- One part with two jobs in a pocket compass: it throws the lid open, and while the lid is shut it holds down the tail of a locking lever.
- Datum: the case's axis and underside; the hinge is at 0 degrees, its axis at 21.7 mm radius.
- Groove: wall radius 21.1 mm, heights 4.7 to 7.7 mm, with a shelf below that reaches in to 20.5 mm. Another spring fills it from 87 to 186 degrees.
- Way up to the lid: a slot 2.2 mm wide at 0 degrees, from 19.05 mm radius outward.
- Lid's underside when shut: height 9.5 mm. Raising the lid takes 2.4 mJ.
- Lever's tail: at 0 degrees, about 19.5 mm radius, top at 5.7 mm. Free with the lid open; at least 0.4 mm down with it shut.
- No iron or steel; 20,000 a year.

An open ring can be sprung into the groove and needs no fastening. I stamp it from 0.55 mm phosphor bronze strip, 2.95 mm high, and form three lobes that touch the groove's wall. Its gap leaves room for the other spring.

Between the two front lobes it bridges the hinge side, 19.2 mm from the axis. There the lower edge is raised to 5.8 mm. At full height the bridge would rest on the shelf near the lobes and could not sink, and it would press the lever all the time.

A tab 1.4 mm wide rises from the bridge and leans out 40 degrees to meet the lid 1.7 mm from the hinge axis. It stands 0.95 mm above the shut lid's level. I estimate 13 N or more when shut, so about 13 × 0.95 / 2 = 6 mJ before friction; this is to be tested.

The part in CadQuery (millimetres):

```python
"""Lift spring."""

from math import cos, radians, sin
import cadquery as cq

CASE_R = 22.5
WALL_R = 21.1
SHELF_Z = 4.7
BEARER_Z = 9.5
LIFT_T, LIFT_TOP, LOBES, LOBE_END, LIFT_END = 0.55, 7.65, (-162, -75, 75), 6, 0.6
BRIDGE_X, BRIDGE_Z, BRIDGE_CORNER = 7.8, 5.8, 1
TAB_X = 19.2
TAB_W = 1.4
TAB_BEND = 40
TAB_LEG = 0.6
LIFT = 0.95
SPRING_BEND = 2  # inside radius of the tab's bend, in thicknesses


def radial(r, angle, z=0):
    return cq.Vector(r * cos(radians(angle)), r * sin(radians(angle)), z)


def lift_strip():
    """Each lobe touches the groove's wall; straight runs join them."""
    off_centre = (WALL_R - LIFT_T - TAB_X) / (1 - cos(radians(LOBES[-1])))
    ends = [LOBES[0] - LOBE_END, *[(a + b) / 2 for a, b in zip(LOBES, LOBES[1:])], LOBES[-1] + LOBE_END]

    def arcs(r):
        return [
            [radial(off_centre, lobe) + radial(r - off_centre, angle) for angle in (a, (a + b) / 2, b)]
            for lobe, a, b in zip(LOBES, ends, ends[1:])
        ]

    outer, inner = arcs(WALL_R), arcs(WALL_R - LIFT_T)
    tail = radial(LIFT_END, ends[0] - 90)
    tip = radial(LIFT_END, ends[-1] + 90)

    start = outer[0][0] + tail
    strip = cq.Workplane("XY", origin=(0, 0, SHELF_Z)).moveTo(start.x, start.y)
    for a, mid, b in outer:
        strip = strip.lineTo(a.x, a.y).threePointArc(mid, b)
    for p in (outer[-1][2] + tip, inner[-1][2] + tip):
        strip = strip.lineTo(p.x, p.y)
    for a, mid, b in reversed(inner):
        strip = strip.lineTo(b.x, b.y).threePointArc(mid, a)
    end = inner[0][0] + tail
    return strip.lineTo(end.x, end.y).close().extrude(LIFT_TOP - SHELF_Z)


TAB_RISE = (SPRING_BEND + 1) * LIFT_T * sin(radians(TAB_BEND)) + TAB_LEG * cos(radians(TAB_BEND))


def lift_tab():
    """A finger that rises from the strip's top and bends outward."""
    inside, outside = SPRING_BEND * LIFT_T, (SPRING_BEND + 1) * LIFT_T
    bend_z = BEARER_Z + LIFT - TAB_RISE

    def turn(r, angle):
        return TAB_X + outside - r * cos(radians(angle)), bend_z + r * sin(radians(angle))

    return (
        cq.Workplane("XZ")
        .moveTo(TAB_X, LIFT_TOP)
        .lineTo(TAB_X, bend_z)
        .threePointArc(turn(outside, TAB_BEND / 2), turn(outside, TAB_BEND))
        .polarLine(TAB_LEG, 90 - TAB_BEND)
        .polarLine(LIFT_T, -TAB_BEND)
        .lineTo(*turn(inside, TAB_BEND))
        .threePointArc(turn(inside, TAB_BEND / 2), turn(inside, 0))
        .lineTo(TAB_X + LIFT_T, LIFT_TOP)
        .close()
        .extrude(TAB_W / 2, both=True)
    )


ring = lift_strip().union(lift_tab())

# the bridge's lower edge bears on the lock lever
bridge = (
    cq.Workplane("XY")
    .box(CASE_R, 2 * CASE_R, BRIDGE_Z, centered=(False, True, False))
    .edges("|Y")
    .fillet(BRIDGE_CORNER)
    .translate((BRIDGE_X, 0, 0))
)

result = ring.cut(bridge)
```
